- Holds a toothed pulley on the end of a ball screw's shaft.
- Datum: the pulley's outer end face, on the axis.
- Pulley: 12 mm bore with a keyway reaching 7.8 mm from the axis; 27 mm long. Its tooth roots lie 26.9 mm from the axis.
- Shaft: ends 1 mm inside the pulley, with an M5 thread in its end.
- Room outward: 12.5 mm to a fixed cover.
- The key carries the torque. The cap only clamps the pulley against its spacer, and turns at up to 2,400 rpm.
- Dry, enclosed space. One per actuator, 300 actuators a year.

The pulley needs an end clamp that turns true and stays clear of the belt. A plain disc does it, turned from C45 and blackened.

At 28 mm across it covers the bore and the whole keyway, and bears on a broad ring of the pulley's face. Its edge is 14 mm from the axis, well inside the tooth roots at 26.9, so the belt can be slid on and off past it.

The disc is 4 mm thick. An M5 countersunk screw sinks 2.85 mm into it and leaves 1.15 mm of straight hole below the cone. The head centres the disc and lies flush, with nothing projecting towards the cover. Because the shaft ends 1 mm inside the pulley, the screw's pull reaches the pulley and not the shaft's end.

CAD program (FreeCAD, mm):

```python
"""Pulley cap."""

import FreeCAD as App
import Part
from FreeCAD import Vector

CLEAR = {2: 2.4, 2.5: 2.7, 3: 3.4, 4: 4.5, 5: 5.5, 8: 9, 10: 11}
SUNK_HEAD = {2: (4.48, 1.3), 5: (11.2, 3)}  # ISO 10642: head, key
LEAD_IN = 0.5
CAP_D, CAP_T = 28, 4


def countersunk(m, depth):
    head = SUNK_HEAD[m][0]
    sink = (head - CLEAR[m]) / 2
    cone = Part.makeCone(CLEAR[m] / 2, head / 2, sink, Vector(0, 0, -sink))
    bore = Part.makeCylinder(CLEAR[m] / 2, depth - sink, Vector(0, 0, -depth))
    return cone.fuse(bore)


cap = Part.makeCylinder(CAP_D / 2, CAP_T)
cap = cap.makeChamfer(LEAD_IN, [e for e in cap.Edges if isinstance(e.Curve, Part.Circle)])
cap = cap.cut(countersunk(5, CAP_T).translated(Vector(0, 0, CAP_T)))

result = cap
Part.show(result)
```
